- The springs and switches under seven clock keys, on a circuit board.
- Datum: the board's face, at the centre of the key ring.
- Plungers, 2 mm across, rest 3.2 mm above the board and travel 1 mm. In the top quarter they stand at (±14.4, 21.2). The other three quarters, turned by 90 degrees each, add (±5.9, 22.6).
- Stop pegs of 1.8 mm pass to the board at (±10.1, 22.0), and in those three also at (±1.5, 22.4).
- A display frame presses down to 0.9 mm above the board. Its 4.2 mm bosses stand at (±16.4, ±16.4), its 2 mm pegs at (±18.6, 3).
- The chest's 4.2 mm bosses stand on the board at (±24.5, ±24.5). From 25.8 mm out on each diagonal, its ribs press down to 0.9 mm too.
- Contact strips 22 x 1.8 mm stand at y = ±17.4 and must stay upright. The display's back is 3.0 mm up.
- Closing after 0.5 mm, near 0.8 N a plunger.
- 50,000 a year.

Fourteen separate switches would each need placing. One silicone mat of 50 Shore A, pressed with the carbon pills laid in the mould, gives all fourteen.

The mat is 1 mm thick, so the frame nips it by 0.1. Each dome is 3.4 high and the plunger holds it down by 0.2. Its pill hangs 0.7 above the board, which leaves the 0.5 mm asked for. The last 0.5 of the stroke squeezes the solid post above the pill.

The web is a shallow cone 0.5 mm thick, from 5.4 mm across at the foot to 3.2 at the top, meant to give way with a click. I estimate 0.8 N; samples must confirm it. A closed dome would trap air, so a channel 0.3 deep runs from each one to the mat's edge.

Holes with 0.4 mm of play round the stop pegs let them reach the board. Two ridges beside the strip slots rise to 3.1 mm; they cushion the display and keep the strips upright.

The mat's corners are rounded to 14 mm. At 12 mm they would reach 0.24 mm under the chest's bosses and be pinched between them and the board; 14 mm clears the bosses by 0.6 and still leaves 6 mm of mat under each rib.

The model, in CadQuery:

```python
"""Keypad. Fourteen domes, and two cushions behind the LCD that also hold the contact strips upright."""

import math
import cadquery as cq

RIGHT = 1
LEFT = -1
ABOVE = 1
BELOW = -1
DRAFT = math.tan(math.radians(0.6))
SMALL_BOSS = 4.2
KEYS_W = 51.4
KEYS_R = 15
INNER_DOME = (5.9, 22.6)
OUTER_DOME = (14.4, 21.2)
INNER_PEG = (1.5, 22.4)
OUTER_PEG = (10.1, 22)
STOP_PEG_D = 1.8
DOME_FOOT = 5.4
DOME_HIGH = 3.4
PILL_GAP = 0.7
KEYPAD_T = 1
DOME_TOP, DOME_RISE, DOME_HOLLOW, DOME_ROOF, PILL_D = 3.2, 0.7, 4.8, 1.3, 2.2  # its web is a shallow cone, 0.5 thick
VENT_W, VENT_LONG, VENT_DEEP = 1, 6, 0.3  # a channel under the mat lets each dome's air out and in
KEY_SEATS = [(0, 0)] + [(side, turn) for turn in (90, 180, 270) for side in (RIGHT, LEFT)]  # which half of which quarter; the top key is whole
LCD_DEPTH = 5.6
LCD_GLASS = 1.3
FRAME_SCREWS = 32.8
FRAME_PEG = (18.6, 3)
FRAME_PEG_D = 2
STRIP_LONG = 22
STRIP_W = 1.8
STRIP_Y = 17.4
BOARD_DEPTH = 11.2


def rib(w, h, length):
    """A rib along Z, w by h at its origin. It narrows by the draft."""
    less = 2 * DRAFT * length
    return cq.Workplane("XY").rect(w, h).workplane(offset=length).rect(w - less, h - less).loft(ruled=True)


def turned(*profile):
    """A solid about Z from points (radius, z)."""
    return cq.Workplane("XZ").polyline(profile).close().revolve(360, (0, 0, 0), (0, 1, 0))


def seat(turn, x, y):
    """The place (x, y) of the top quarter, turned about Z."""
    return cq.Location((0, 0, 0), (0, 0, 1), turn) * cq.Location((x, y, 0))


def under_key(side, inner, outer):
    """Where a key's domes or pegs stand: a half key has an inner and an outer one, the whole key both outer ones."""
    return [(side * x, y) for x, y in (inner, outer)] if side else [(way * outer[0], outer[1]) for way in (RIGHT, LEFT)]


def dome_places():
    return [seat(turn, x, y) for side, turn in KEY_SEATS for x, y in under_key(side, INNER_DOME, OUTER_DOME)]


def frame_pegs():
    return [(side * FRAME_PEG[0], FRAME_PEG[1]) for side in (LEFT, RIGHT)]


foot, top, hollow, pill, hole = DOME_FOOT / 2, DOME_TOP / 2, DOME_HOLLOW / 2, PILL_D / 2, STOP_PEG_D + 0.8
quarters = (0, 90, 180, 270)
mat = (
    cq.Sketch()
    .rect(KEYS_W + 2, KEYS_W + 2)
    .vertices()
    .fillet(KEYS_R - 1)  # its corners clear the chest's bosses
    .reset()
    .rect(22, 20, mode="s")
    .push([seat(turn, x, y) for turn in quarters for x, y in under_key(0, INNER_PEG, OUTER_PEG)])
    .circle(hole / 2, mode="s")
    .reset()
    .push([seat(turn, 0, INNER_PEG[1]) for turn in quarters])
    .slot(2 * INNER_PEG[0], hole, mode="s")
    .reset()
    .rarray(FRAME_SCREWS, FRAME_SCREWS, 2, 2)
    .circle(SMALL_BOSS / 2 + 0.15, mode="s")
    .reset()
    .push(frame_pegs())
    .circle(FRAME_PEG_D / 2 + 0.1, mode="s")
    .reset()
    .push([(0, STRIP_Y), (0, -STRIP_Y)])
    .rect(STRIP_LONG + 0.2, STRIP_W + 0.2, mode="s")
    .reset()
)
keypad = cq.Workplane("XY").placeSketch(mat).extrude(KEYPAD_T)

cushion = rib(STRIP_LONG - 2, 2, BOARD_DEPTH - LCD_DEPTH - 2 * LCD_GLASS - KEYPAD_T + 0.1)
for way in (ABOVE, BELOW):
    keypad = keypad.union(cushion.translate((0, way * (STRIP_Y - STRIP_W / 2 - 1.1), KEYPAD_T)))

# the carbon pill in each dome is drawn as part of the rubber
dome = turned((0, 0), (foot, 0), (foot, KEYPAD_T), (top, KEYPAD_T + DOME_RISE), (top, DOME_HIGH), (0, DOME_HIGH))
air = turned(
    (0, 0),
    (hollow, 0),
    (hollow, DOME_ROOF - DOME_RISE),
    (hollow - foot + top, DOME_ROOF),
    (pill, DOME_ROOF),
    (pill, PILL_GAP),
    (0, PILL_GAP),
)
vent = cq.Workplane("XY").box(VENT_W, VENT_LONG, VENT_DEEP, centered=(True, False, False))
for place in dome_places():
    keypad = (
        keypad.union(cq.Workplane(obj=dome.val().moved(place)))
        .cut(cq.Workplane(obj=air.val().moved(place)))
        .cut(cq.Workplane(obj=vent.val().moved(place)))
    )

result = keypad
```
